This part locks the bearing setting of a bicycle pedal. It tightens against a flat washer, 13 mm across, which is keyed to the spindle and bears on the bearing cone.

Measured outward from the washer's face:
- the spindle's thread, 7.94 × 0.98 mm, runs on for 7.3 mm;
- a dust cap closes the bore at 13.8 mm, and its fingers leave 18 mm of diameter free inside.

With the cap off, a mechanic reaches in through a 20.3 mm bore with an ordinary socket. The tightening torque is 6 to 9 N·m, and the part must stand being undone and reused at service. It sits in grease behind a cap that keeps out spray but is not watertight. Make it suitable for 300,000 a year.

An ordinary socket and a narrow bore call for a small hexagon. At 11 mm across flats it measures 12.7 mm over its corners, which leaves 3.8 mm a side in the 20.3 mm bore for the socket. The wall outside the 7.94 mm thread is 1.5 mm at the flats.

The height is 6.5 mm. That gives more than six turns of thread, and the spindle still comes 0.8 mm through, so every turn is used.

Both ends are chamfered at 30°. The socket finds its way on, and the nut can go on either way round.

The steel is C10C, which cold forms easily. The nut carries no balls and needs no hard skin. It is formed, pierced, tapped and tumbled, then zinc plated against the damp that gets past the cap.

CAD program (CadQuery, mm):

```python
"""Locknut."""

from math import radians, sqrt, tan
import cadquery as cq

TIP_D = 7.94
NUT_AF, NUT_H = 11, 6.5


def slope(angle):
    return tan(radians(angle))


corner = NUT_AF / sqrt(3)
bevel = (corner - NUT_AF / 2) * slope(30)

envelope = (
    cq.Workplane("XZ")
    .polyline(
        [
            (0, 0),
            (NUT_AF / 2, 0),
            (corner, bevel),
            (corner, NUT_H - bevel),
            (NUT_AF / 2, NUT_H),
            (0, NUT_H),
        ]
    )
    .close()
    .revolve(360, (0, 0), (0, 1))
)

nut = (
    cq.Workplane("XY")
    .polygon(6, 2 * corner)
    .extrude(NUT_H)
    .intersect(envelope)
    .faces(">Z")
    .workplane(origin=(0, 0, NUT_H))
    .hole(TIP_D)
)

result = nut
```
